This is the carriage that pulls a plate tray sideways in a benchtop washer. It runs on two 8 mm rods along x, in four bought polymer bushes (10 outside, 10 long including a flange 15 x 1).

Datum: midway between the rods, which lie at y = 0, z = ±15. A closed belt, 6 wide, runs centred on y = 0; the backs of its two runs are at z = ±6.75. The upper run is gripped from below by a toothed bar 39 long, 14.5 wide and 4.5 thick, drawn up by two M3 screws at x = ±11, y = -8. The same screws hold a 3 mm thick tongue at z = 35, located by two 3 mm dowels at x = ±17.5, y = -6.

The belt pulls with 30 N at most. There's a wall at y = -17 and a bracket at y = 13. Before the wall stands the rear lip of a deck, at y = -12.5 from z = 21.5 to 31. Screw heads on the bracket reach y = 10.8, and above z = 24 a home switch on it reaches y = 2.2. The rod ends leave 193 mm, of which 137 is travel. We build 400 a year.

The two rods must stay parallel to the bushes, so both 10 mm seats are reamed through in one set-up, in a block milled from 6061 bar. At 400 a year that needs no tooling.

Travel leaves 193 - 137 = 56 mm. With a 1 mm flange at each end the body is 54 mm long, which spreads the bushes as far apart as they can go. The flanges then also serve as end stops.

A channel open to the front lets the closed belt slip in sideways. Its roof lies at z = 6.75, on the back of the upper run, so the toothed bar clamps the belt against solid metal. Behind the channel 4.5 mm of aluminium joins the two halves.

The top narrows to 10 mm under the tongue. The screws pass down 1.3 mm in front of the upper bush seat. The dowels are pressed 5 mm deep into the top, and the 3 mm that stand out locate the tongue.

The part in build123d (millimetres):

```python
"""Carrier slide. About the middle of the rods' plane and the belt's."""

from build123d import *

UNDER_TOP = (Align.CENTER, Align.CENTER, Align.MAX)
SIDES = (-1, 1)
CLEAR = {2.5: 2.9, 3: 3.4, 4: 4.5, 5: 5.5}
DOWEL = (3, 8)
DOWEL_TIGHT = 2.98
LEAD_IN, DOWEL_LEAD_IN = 0.5, 0.3
TONGUE_Z = 77
TONGUE_T = 3
ROD_D, ROD_Y, ROD_Z = 8, 11, (27, 57)
BELT_Z = sum(ROD_Z) / 2
SLIDE_LENGTH = 54
SLIDE_Y = (0, 20)
SLIDE_Z = (19, TONGUE_Z)
SLIDE_STEP = (10, 65)
CLAMP_SCREW_X, CLAMP_SCREW_Y, TONGUE_DOWEL_X, TONGUE_DOWEL_Y = 11, 3, 17.5, 5
PULLEY_R = 6.1
BELT = (6, 0.65)
CHANNEL_Y, CHANNEL_Z = 15.5, (BELT_Z - 9, BELT_Z + PULLEY_R + BELT[1])


def turned(profile):
    """A body of revolution about z from (radius, z)."""
    with BuildPart() as part:
        with BuildSketch(Plane.XZ):
            Polygon(*profile, align=None)
        revolve(axis=Axis.Z)
    return part.part


def reamed(d, depth, lead_in):
    """The room of a blind seat below z = 0, with its lead-in; the drill goes 0.5 deeper than the reamer."""
    r, core = d / 2, round(d - 0.2, 1) / 2
    return turned([(0, 0), (r + lead_in, 0), (r, -lead_in), (r, -depth), (core, -depth), (core, -depth - 0.5), (0, -depth - 0.5)])


CLAMP_SCREWS = [(s * CLAMP_SCREW_X, CLAMP_SCREW_Y) for s in SIDES]
TONGUE_DOWELS, TONGUE_DOWEL_SET = [(s * TONGUE_DOWEL_X, TONGUE_DOWEL_Y) for s in SIDES], DOWEL[1] - TONGUE_T
CARRIER_BUSH = (ROD_D, 10, 10)

(y0, y1), (z0, z1) = SLIDE_Y, SLIDE_Z
section = [(y0, z0), (y1, z0), (y1, SLIDE_STEP[1]), SLIDE_STEP, (SLIDE_STEP[0], z1), (y0, z1), (y0, CHANNEL_Z[1]), (CHANNEL_Y, CHANNEL_Z[1]), (CHANNEL_Y, CHANNEL_Z[0]), (y0, CHANNEL_Z[0])]
with BuildPart() as slide:
    with BuildSketch(Plane.YZ):
        Polygon(*[(y - ROD_Y, z - BELT_Z) for y, z in section], align=None)
        with Locations(*[(0, z - BELT_Z) for z in ROD_Z]):
            Circle(CARRIER_BUSH[1] / 2, mode=Mode.SUBTRACT)
    extrude(amount=SLIDE_LENGTH / 2, both=True)
    chamfer(slide.edges().filter_by(GeomType.CIRCLE), LEAD_IN)
    with Locations(*[(x, y - ROD_Y, z1 - BELT_Z) for x, y in TONGUE_DOWELS]):
        add(reamed(DOWEL_TIGHT, TONGUE_DOWEL_SET, DOWEL_LEAD_IN), mode=Mode.SUBTRACT)
    with Locations(*[(x, y - ROD_Y, z1 - BELT_Z) for x, y in CLAMP_SCREWS]):
        Cylinder(CLEAR[3] / 2, z1 - BELT_Z, align=UNDER_TOP, mode=Mode.SUBTRACT)

result = slide.part
```
